Each rear pivot of an artificial knee turns in two of these bearings, one in each cheek of a steel fork. The cheeks are 7 mm thick with reamed 12 mm bores, and the gap between them is 16 mm. A hardened pin of 9.96 mm runs in the bearing, and the link that it carries is 15 mm wide and must be kept central. The pivot swings at every step, two million times a year, with up to 2.4 kN on each bearing; the rare worst case is 9 kN. Lubrication is a smear of grease, and sweat gets in. At four to a knee, 1,200 are needed a year.

Slow swinging under high pressure with little grease suits phosphor bronze on a hardened pin. In walking the bearing sees 2,400 / (10 × 7.4) = 32 MPa, and in the worst case 122 MPa, which is standing load rather than wear. A solid acetal sleeve would be quieter but would creep under that. A thin PTFE liner on a metal back would carry it, but has far less to wear away than 1 mm of bronze.

It is a plain turned sleeve. The outside is 12.04 mm, so it presses into the 12 mm bore with 0.04 mm of interference. Pressing closes the bore by about 0.03 mm, so I bore it 10.03 and expect 10.00 in place, with 0.04 mm of play on the pin.

The length is 7.4 mm in a 7 mm cheek. Flush outside, it stands 0.4 mm into the fork and leaves 0.1 mm on each side of the link. The bronze then takes the side thrust, and the link never rubs on the steel cheeks. The outer edges have 0.3 mm chamfers for pressing in.

The model, in build123d:

```python
"""Pin bush."""

from build123d import *

SMALL_LEAD = 0.3
PIN_D = 10
PIN_BUSH_D = 12
PIN_BUSH_LENGTH = 7.4
PRESS = 0.04  # interference of a bush
CLOSES = 0.03  # what its bore loses as it is pressed in
outside = PIN_BUSH_D + PRESS
bore = PIN_D + CLOSES
length = PIN_BUSH_LENGTH
lead = SMALL_LEAD

with BuildPart() as part:
    Cylinder(outside / 2, length, align=(Align.CENTER, Align.CENTER, Align.MIN))
    if lead:
        chamfer(part.edges().filter_by(GeomType.CIRCLE), lead)
    if bore:
        Hole(bore / 2)

result = part.part
```
